A robot's cables rise through the middle of its base, and this tube keeps them apart from the grease of the gearbox round it. It hangs from the turret and turns ±180° with it. Measured down from the turret's table, it passes through a 102 mm bore, 23 long, and is held by four M5 screws on a 116 circle. From 47 to 216 mm down, a hollow gear shaft with a 104 mm bore spins round it. From 227 to 239 mm a lip seal for a 100 mm shaft sits in the base, whose floor ends at 247. The bundle is 32 mm thick, with an 8 mm hose beside it, and twists by up to 120° a metre. We need 600 a year.

The seal and the spinning shaft settle the outside: 100 mm, which leaves 2 mm to the shaft's bore. An 88.9 mm bore leaves a wall of 5.5 mm and ample room for the twisting bundle. I turn it from thick-walled C45 tube, since every surface is round, and blacken it.

The top steps up to 101.8 mm to enter the turret's bore, with an O-ring groove 7 mm under the flange, so grease can't climb past the joint. The flange is 126 mm across and 8 thick, with four clearance holes.

The tube ends 255 mm down, 8 below the base's floor, so the cables never touch the casting's edge. Both mouths are flared, to 99 mm at the top and 92 at the bottom, because the cables rub there at every turn. Outside, the last 8 mm taper to 94.5 mm to enter the seal: a seal for a 100 mm shaft needs an end at least 5.5 mm thinner than the shaft, and a taper to 97.5 mm, only 2.5 mm thinner, could cut the lip. The lower mouth is narrower than the top one to leave a rim of 1.25 mm, whose edges are rounded by 0.5 mm, since a sharp rim would cut too.

CAD program (CadQuery, mm):

```python
"""Cable tube."""

import cadquery as cq

WIDE_PLAY = 0.2
EDGE = 0.5  # chamfers of turned edges
CLEARANCE = 5.5
O_RING_GROOVE = (4, 2.4)
O_RING_SEAT = 7
TUBE_BOLTS_GRIP, TUBE_BOLTS_CIRCLE = 8, 116
TUBE_SEAL_BORE = 100
CABLE_TUBE_BORE, CABLE_TUBE_D, CABLE_TUBE_WIDTH = 88.9, 102, 255
TUBE_FLANGE = 126

spigot = CABLE_TUBE_D - WIDE_PLAY
groove_root = CABLE_TUBE_D - 2 * O_RING_GROOVE[1]
groove_low = -O_RING_SEAT - O_RING_GROOVE[0] / 2
groove_high = -O_RING_SEAT + O_RING_GROOVE[0] / 2

# (diameter, z)
CABLE_TUBE_SECTION = [
    (CABLE_TUBE_BORE, -CABLE_TUBE_WIDTH + 4),
    (92, -CABLE_TUBE_WIDTH),
    (94.5, -CABLE_TUBE_WIDTH),
    (TUBE_SEAL_BORE, -CABLE_TUBE_WIDTH + 8),
    (TUBE_SEAL_BORE, -26),
    (spigot, -23),
    # The O-ring's groove
    (spigot, groove_low - EDGE),
    (spigot - 2 * EDGE, groove_low),
    (groove_root, groove_low),
    (groove_root, groove_high),
    (spigot - 2 * EDGE, groove_high),
    (spigot, groove_high + EDGE),
    # The flange
    (spigot, 0),
    (TUBE_FLANGE - 2 * EDGE, 0),
    (TUBE_FLANGE, EDGE),
    (TUBE_FLANGE, TUBE_BOLTS_GRIP - EDGE),
    (TUBE_FLANGE - 2 * EDGE, TUBE_BOLTS_GRIP),
    (99, TUBE_BOLTS_GRIP),
    (CABLE_TUBE_BORE, 3),
]

piece = (
    cq.Workplane("XZ")
    .polyline([(d / 2, z) for d, z in CABLE_TUBE_SECTION])
    .close()
    .revolve(360, (0, 0, 0), (0, 1, 0))
)

# The lower end is 5.5 thinner than the seal's shaft, with a round rim, so that it can't cut the lip
piece = piece.faces("<Z").edges().fillet(0.5)

# screw holes
screw_holes = (
    cq.Workplane("XY", origin=(0, 0, TUBE_BOLTS_GRIP + EDGE))
    .polarArray(TUBE_BOLTS_CIRCLE / 2, 45, 360, 4)
    .circle(CLEARANCE / 2)
    .extrude(-(TUBE_BOLTS_GRIP + 1 + EDGE))
)

result = piece.cut(screw_holes)
```
